The corner brush of a robot vacuum turns on a vertical axis below its gearbox. This part is the last gear and carries the brush. Datum: the gear's upper face, measured downward, mm.

1. The driving pinion has 12 teeth, module 0.6, 20° pressure angle, on a centre distance of 17.1. It spans −0.7 to 3.7, and a larger gear passes 0.7 above the datum.
2. The case floor lies at 4.0. From there a plain bearing runs down to 15.7, bore 8.2 at the top and narrowing by 0.6° a side.
3. The brush has a hexagonal socket, 6.12 across flats, from 16.0 to 19.0. A thread-forming 2.9 screw comes up through it, and its tip ends at 10.9.
4. Torque is up to 0.08 N·m at 400 rpm.
5. Dust and hair below, grease above.
6. 300,000 a year.

A separate shaft would need its own fixing in the gear, so gear, shaft and drive end are one acetal moulding. The pair has 2 × 17.1 / 0.6 = 57 teeth, which leaves 45 here. They are 3.7 mm wide and stop 0.3 mm above the case floor.

The shaft starts at 8 mm and tapers by the same 0.6° as its bearing. It keeps about 0.2 mm of play over the bearing's full 11.7 mm, which steadies the brush. Below it a hexagon, 6 mm across flats and 3 mm long, takes the torque, so the screw only holds the brush on.

At the peak a tooth carries 80 / 13.5 = 6 N, which is light. Thick sections are the greater risk, since they sink and pull the gear out of round. I core the shaft 4.4 mm wide from above to meet the screw's pilot hole, and thin the disc to a 2.1 mm web.

CAD program (build123d, mm):

```python
"""Brush gear."""

import math
from functools import cache
from build123d import *

DRAFT = 0.6


def step(start, length, angle):
    return start[0] + length * math.cos(math.radians(angle)), start[1] + length * math.sin(math.radians(angle))


LARGE_PILOT = 2.3
FLOOR = 21
FINE = 0.6
GEAR_PLAY = 0.3
BOX_T = 1.6
BRUSH_GEAR = 45
BRUSH_GEAR_W = 3.7


def disc(d, at=(0, 0)):
    with BuildSketch() as sketch:
        with Locations(at):
            Circle(d / 2)
    return sketch.sketch


def hexagon(across_flats, sides=6):
    with BuildSketch() as sketch:
        RegularPolygon(across_flats / 2, sides, major_radius=False)
    return sketch.sketch


def contour(*points):
    """A closed outline of lines; a point in a list of its own is passed on an arc."""
    points = [*points, points[0]]
    with BuildSketch() as sketch:
        with BuildLine():
            for k, (a, b) in enumerate(zip(points, points[1:])):
                if isinstance(b, list):
                    ThreePointArc(a, b[0], points[k + 2])
                elif not isinstance(a, list):
                    Line(a, b)
        make_face()
    return sketch.sketch


@cache
def teeth(module, count, shift=0):
    """An involute spur gear of 20 degrees with a tooth on +x; each tooth is thinned by a tenth of the module. A shifted pinion has full round roots."""
    pitch, involute, pressure = module * count / 2, lambda a: math.degrees(math.tan(a) - a), math.radians(20)
    base, root, tip = pitch * math.cos(pressure), pitch - (1.25 - shift) * module, pitch + (1 + shift) * module
    half = lambda r: math.degrees((math.pi / 2 - 0.1 + 2 * shift * math.tan(pressure)) / count) + involute(pressure) - involute(math.acos(min(base / r, 1)))
    points = []
    for k in range(count):
        at = lambda r, side: step((0, 0), r, 360 * k / count + side * half(r))
        flank = lambda side: [*[at(root, side)] * (not shift), *[at(base, side)] * (base > root + 0.15), [at(pitch + shift * module, side)], at(tip, side)]
        points += flank(-1) + flank(1)[::-1] + [[step((0, 0), root, 360 * (k + 0.5) / count)]] * bool(shift)
    return contour(*points)


def drawn(sketch, z0, z1, draft=DRAFT, on=Plane.XY):
    """A sketch at z0, extruded to z1 with its sides leaning in by the draft."""
    solids = [Solid.extrude(Pos(0, 0, z0) * face, (0, 0, z1 - z0)) for face in sketch.faces()]
    if draft:
        neutral = Plane((0, 0, z0), z_dir=(0, 0, z1 - z0))
        solids = [s.draft([f for f in s.faces() if abs(f.normal_at().Z) < 0.5], neutral, draft) for s in solids]
    return Compound([on.location * s for s in solids])


def pad(sketches, z0, z1, draft=DRAFT, on=Plane.XY, mode=Mode.ADD):
    add([solid for sketch in (sketches if isinstance(sketches, list) else [sketches]) for solid in drawn(sketch, z0, z1, draft, on).solids()], mode=mode)


def pocket(sketches, z0, z1, draft=DRAFT, on=Plane.XY):
    pad(sketches, z0, z1, draft, on, Mode.SUBTRACT)


def pilots(places, d, mouth, end, on=Plane.XY):
    """Cored holes for thread-forming screws."""
    pocket([disc(d + 0.1, at) for at in places], mouth, end, 0.5, on)


def web(inner, outer, z0, z1, deep=0.7):
    """Thins a gear between hub and rim, from both faces."""
    for face, way in ((z0, 1), (z1, -1)):
        pocket(disc(outer) - disc(inner), face, face + way * deep, 0)


@cache
def make_brush_gear():
    """z = 0 is its upper face, and its shaft runs down to the brush."""
    shoulder = BRUSH_GEAR_Z - BRUSH_HUB_TOP
    with BuildPart() as gear:
        pad(teeth(FINE, BRUSH_GEAR), 0, BRUSH_GEAR_W, 0)
        web(10, 22.5, 0, BRUSH_GEAR_W, 0.8)
        pad(disc(8), BRUSH_GEAR_W, shoulder)
        pad(hexagon(6), shoulder, shoulder + 3)
        pocket(disc(4.4), 0, shoulder - 4)
        pilots([(0, 0)], LARGE_PILOT, shoulder + 3, shoulder - 4.1)
    return gear.part


BRUSH_HUB_TOP = 10.6
BRUSH_GEAR_Z = FLOOR + BOX_T + GEAR_PLAY + BRUSH_GEAR_W

result = make_brush_gear()
```
